- Carries one motor of a quadcopter out from the body. Two corners of the craft are mirror images of the other two.
- Datum: motor axis, +x outward, seen from above.
- Motor: four M3 screws on a 16 mm circle, at 45 degrees to x. Its shaft end needs a 7 mm relief.
- Body: two plates clamp the root from 76 mm inward. M3 screws pass at (-80.5, -4.5) and (-85, 9.8).
- A screw head, 5.7 mm across, hangs from the upper plate at (-91.4, -1.2). The arm must slide out past it.
- Motor leads lie along the top in a cover 9.5 mm wide, from x = -26 to -73.
- Load: 19 N up at the motor, with at most 1 mm of lift; 62 N in a hard landing.
- Every gram counts, and so does price.
- 600 a year, for crashes on grass and concrete.

Bending decides this part. I take 7075-T6 plate, 5 mm thick, with a shank 11 mm wide. Carbon laminate would be lighter by about 8 g, but costs more to buy and cut.

A window 38 x 4 mm under the lead cover removes 2 g. At its inner end, 62 mm from the motor, 19 N gives 1,180 N mm on 28 mm³, or 42 MPa. The hard landing gives 137 MPa, against a yield of about 500. Even with the windowed section all along, the motor lifts only about 0.55 mm.

The root spreads to take both screws. Between them an open notch, 6.4 mm wide, passes the hanging screw head with 0.35 mm a side. The tip ends in two prongs beyond the motor screws.

The profile is routed, with 0.5 mm chamfers on both faces. Since the faces are alike, turning the arm over makes the other hand. Tumbling and black anodising finish it.

The part in build123d (millimetres):

```python
"""Arm. Alike on both faces: turned over, it serves the other side. The notch clears a stack screw's head."""

import math
from build123d import *

MOTOR_X, MOTOR_Y = 88.5, 70
ARM_ANGLE = 36
CORNERS = [(-1, -1), (1, -1), (1, 1), (-1, 1)]  # front right, front left, rear left, rear right
ARM_T = 5
M3_CLEAR = 3.2
M3_HEAD_ROOM = 6.4
ROOT_POST = (14, 28)
ARM_SCREW = (26, 19)
STACK = 30.5
MOTOR_CIRCLE, MOTOR_RELIEF = 16, 7  # standard 16 mm four-screw motor mount
ARM_W, ARM_CHAMFER = 11, 0.5
ARM_TIP = [(-24, ARM_W / 2, 20), (-6, 11.8, 6), (3, 9.3, 5), (12, 15.6, 2.4), (16, 11.6, 2.4), (9.8, 3.5, 4)]
ROOT_POST_SIDE = [(-93, 13, 3), (-83.5, 15.5, 4), (-70, ARM_W / 2, 15)]
ROOT_SCREW_SIDE = [(-68, -ARM_W / 2, 20), (-80, -10, 5), (-96, -9, 1.5)]
ROOT_END, ROOT_END_R = (-100, -98), 1.5  # the two horns beside the notch
ARM_WINDOW_X, ARM_WINDOW_L, ARM_WINDOW_W = -45, 38, 4  # under the wire cover, it lightens a metal arm


def four(x, y):
    return [(sx * x, sy * y) for sx, sy in CORNERS]


def across_x(corners):
    """The other half of an outline that is symmetric about the x axis."""
    return [(x, -y, r) for x, y, r in reversed(corners)]


def outline(corners):
    """A face from corners (x, y, radius)."""
    with BuildSketch(mode=Mode.PRIVATE) as face:
        Polygon(*[corner[:2] for corner in corners], align=None)
        for x, y, radius in corners:
            if radius:
                fillet(face.vertices().sort_by_distance((x, y, 0))[0], radius)
    return face.sketch


def on_arm(x, y):
    """A point of the frame, in the coordinates of the rear left arm."""
    point = Vector(x - MOTOR_X, y - MOTOR_Y).rotate(Axis.Z, -ARM_ANGLE)
    return point.X, point.Y


MOTOR_HOLES = four(*[MOTOR_CIRCLE / 2 * math.cos(math.radians(45))] * 2)


def arm_outline():
    x, y = on_arm(STACK / 2, STACK / 2)
    half = M3_HEAD_ROOM / 2
    notch = [(ROOT_END[1], y - half, ROOT_END_R), (x + half, y - half, half - 0.2), (x + half, y + half, half - 0.2), (ROOT_END[0], y + half, ROOT_END_R)]
    return outline((ARM_TIP + across_x(ARM_TIP) + ROOT_SCREW_SIDE + notch + ROOT_POST_SIDE)[::-1])


with BuildPart() as arm:
    extrude(arm_outline(), amount=ARM_T)
    chamfer(arm.edges().filter_by(Plane.XY), ARM_CHAMFER)
    with Locations(*MOTOR_HOLES, on_arm(*ROOT_POST), on_arm(*ARM_SCREW)):
        Hole(M3_CLEAR / 2)
    Hole(MOTOR_RELIEF / 2)
    with BuildSketch(), Locations((ARM_WINDOW_X, 0)):
        SlotOverall(ARM_WINDOW_L, ARM_WINDOW_W)
    extrude(amount=ARM_T, mode=Mode.SUBTRACT)

result = arm.part
```
